- Ties the two uprights of a robot's leg together at the hip and holds the hip pivot.
- Datum: hip axis, x forward, z up.
- Both uprights are 15 mm square steel tube and end at z 20. The rear one is vertical down to z -8, its front face at x -15.5, and then curves to the rear. The front one's rear face is at x 103 on z 0, and leans 7.4 degrees, top to the rear.
- A steel pivot sleeve of 24 mm diameter crosses it at the datum. A drive lever on that sleeve brings up to 49 N m into the leg.
- Inboard of the leg's plane lies a fixed 12 mm shaft, 80 ahead of the hip axis and 8 below. It must come out sideways with the leg in place; the leg can swing back 9.4 degrees.
- Painted surroundings, indoors; six a year.

What sets the height here is the 24 mm sleeve. Rectangular steel tube, 40 x 15 x 1.2 mm, leaves 8 mm above and below its hole, and its 15 mm depth matches the uprights. The top edge then lies level with their ends.

If the whole 49 N m goes to one side, the section through the hole has about 1,015 mm³, so it sees 48 MPa.

Sawing and drilling are enough for six pieces a year. The rear end is cut square and the front end mitred by 7.4 degrees, so both meet their uprights for welding. At the rear end's lower corner, where the upright already curves away, the weld fills a gap of about 1 mm.

A 14 mm hole sits 80 mm ahead of the pivot. When the leg swings back 5.7 degrees, the hole drops 8 mm and comes in front of the fixed shaft, which can then be pushed out through it. The shaft lies 80.4 mm from the hip axis, so the hole stays 0.4 mm off its middle, and 0.6 mm of the 1 mm clearance all round is left. A 13 mm hole would leave only 0.1 mm, and drilled 0.3 mm too near the pivot it would stop the shaft.

The model, in build123d:

```python
"""Hip crosspiece, drawn in side view from the hip axis: X points forward and Y up, which is the brief's z."""

import math
from build123d import *

LEG = 450  # hip axis to ankle axis
PIVOT_GAP = 80
TUBE, TUBE_WALL, TUBE_R = 15, 1.2, 2  # square tube of legs and frame
REAR_MEMBER = [(-23, 20), (-23, -18, 45), (-56, -92, 115), (-8, -220, 45), (-48, -275, 45), (-44, -358, 120), (-20, -424)]  # corners x, z and bend radius
FRONT_MEMBER = [(108, 20), (130, -150, 600), (88, -409)]
HIP_CROSS_H, SIGHT_HOLE = 40, 14  # with the leg swung back, the link shaft can be pushed out through the sight hole, 0.4 off its middle
BOSS_D = 24


def polar(length, angle):
    return Vector(length, 0).rotate(Axis.Z, angle)


def tube_section(wide, high, wall, plane=Plane.XY):
    with BuildSketch(plane, mode=Mode.PRIVATE) as ring:
        RectangleRounded(wide, high, TUBE_R)
        RectangleRounded(wide - 2 * wall, high - 2 * wall, TUBE_R - wall, mode=Mode.SUBTRACT)
    return ring.sketch


def cross_ends(height, tilt, straight):
    """Where a crosspiece meets that straight of the rear and of the front member: place along it and mitre, for each end."""
    ends = []
    for corners, inward in ((REAR_MEMBER, 1), (FRONT_MEMBER, -1)):
        a, b = [(Vector(*corner[:2]) - Vector(0, height)).rotate(Axis.Z, -tilt) for corner in (corners[:2] if straight == "top" else corners[-2:])]
        lean = (b.X - a.X) / (b.Y - a.Y)
        ends.append((a.X - a.Y * lean + inward * TUBE / 2 * math.hypot(1, lean), math.degrees(math.atan(lean))))
    return ends


HIP_CROSS_ENDS = cross_ends(0, 0, "top")


def crosspiece(high, ends):
    with BuildPart() as tube:
        extrude(tube_section(high, TUBE, TUBE_WALL, Plane.YZ), LEG, both=True)
        for (x, mitre), keep in zip(ends, (Keep.TOP, Keep.BOTTOM)):
            split(bisect_by=Plane((x, 0, 0), z_dir=polar(1, -mitre)), keep=keep)
    return tube.part


with BuildPart() as tube:
    add(crosspiece(HIP_CROSS_H, HIP_CROSS_ENDS))
    Cylinder(BOSS_D / 2, 2 * TUBE, mode=Mode.SUBTRACT)
    with Locations((PIVOT_GAP, 0)):
        Cylinder(SIGHT_HOLE / 2, 2 * TUBE, mode=Mode.SUBTRACT)

result = tube.part
```
